This wheel takes the motor's torque in a model servo, so it runs faster than any other wheel there. The motor has a brass pinion of 12 teeth, module 0.3, 20 degrees, profile shift +0.4, turning at up to 24,000 rpm and giving 9.3 mN m at stall. Standard centres are 9.0 mm.

The wheel sits on the foot of a steel pinion that it drives. There that pinion's 11 teeth, also module 0.3, are turned down to 3.6 mm over the tips. Their roots are at 2.79 mm, and these stubs are 1.3 mm long. Measured from the pinion's foot, the next wheel passes overhead at 1.7 mm, and a bush lies just under the foot.

It runs greased in a closed case and reverses all the time. Low inertia and little noise are wanted. We need 20,000 a year.

With 60 teeth in the pair, the wheel gets 48. Their profile shift is -0.4, to keep the standard centres, and the tips are 14.76 mm across.

The tooth force is only 9.3 mN m / 1.8 mm = 5 N. On a face of 1.2 mm that makes 5 / (1.2 x 0.3) = 14 MPa, or an estimated 45 MPa at the root with the tooth's form factor. Acetal bears this, weighs little, runs quietly on brass, and can be moulded with its teeth finished.

The hole has the shape of the stubs. It is 0.08 mm tight over their tips, which centres the wheel, and free by 0.04 mm over their roots. The stub teeth carry the torque, so the drive doesn't hang on a press fit that creeps. At 1.2 mm the wheel fits on the stubs and stays clear of the bush and of the wheel overhead. It is a plain disc with no hub.

The model, in build123d:

```python
"""First wheel. Its underside is at z = 0, which lies 0.1 mm above the pinion's foot."""

from math import acos, cos, pi, radians, sin, tan
from typing import NamedTuple
from build123d import *

class Teeth(NamedTuple):
    module: float
    count: int
    shift: float
    backlash: float  # comes off each tooth

    @property
    def tip_d(self):
        return self.module * (self.count + 2 + 2 * self.shift)

    @property
    def root_d(self):
        return self.module * (self.count - 2.5 + 2 * self.shift)


WHEEL_1 = Teeth(0.3, 48, -0.4, 0.04)
PINION_1 = Teeth(0.3, 11, 0.4, 0.03)
PRESSURE_ANGLE = 20
STUB_1_D = 3.6
PRESS = 0.05
SOFT_PRESS = 0.08
ROOT_PLAY = 0.04  # over the roots of the stubs
WHEEL_1_T = 1.2


def tooth_outline(teeth, tip_d=None, root_d=None):
    """Involute teeth, radial under the base circle; the first one lies on +X."""
    m, angle = teeth.module, radians(PRESSURE_ANGLE)
    tip, root = (tip_d or teeth.tip_d) / 2, (root_d or teeth.root_d) / 2
    base = m * teeth.count / 2 * cos(angle)
    thickness = m * (pi / 2 + 2 * teeth.shift * tan(angle)) - teeth.backlash
    foot = base if base > root + m / 10 else root
    knee = foot + (tip - foot) / 3
    spans = [(foot, knee), (knee, tip)] if teeth.count < 17 else [(foot, tip)]

    def flank(r, middle, side):
        pressure = acos(min(base / r, 1))
        turn = middle + side * (thickness / (m * teeth.count) + tan(angle) - angle - tan(pressure) + pressure)
        return r * cos(turn), r * sin(turn)

    pitch, edges = 2 * pi / teeth.count, []
    for k in range(teeth.count):
        a = k * pitch
        for side in (-1, 1):
            edges += [Edge.make_three_point_arc(*(flank(r, a, side) for r in (low, (low + high) / 2, high))) for low, high in spans]
            if foot > root:
                edges.append(Edge.make_line(flank(root, a, side), flank(foot, a, side)))
        edges += [
            Edge.make_three_point_arc(flank(tip, a, -1), flank(tip, a, 0), flank(tip, a, 1)),
            Edge.make_three_point_arc(flank(root, a, 1), flank(root, a + pitch / 2, 0), flank(root, a + pitch, -1)),
        ]
    face = Face(Wire(edges))
    return face if face.normal_at().Z > 0 else -face


def stub_hole(pinion, stub_d, press=PRESS):
    """A wheel's toothed hole: tight on the tips of the pinion's stub teeth, and close on their flanks."""
    return tooth_outline(pinion._replace(backlash=pinion.backlash - 0.01), stub_d - press, pinion.root_d + ROOT_PLAY)


with BuildPart() as wheel:
    extrude(tooth_outline(WHEEL_1), amount=WHEEL_1_T)
    extrude(stub_hole(PINION_1, STUB_1_D, SOFT_PRESS), amount=WHEEL_1_T, mode=Mode.SUBTRACT)

result = wheel.part
```
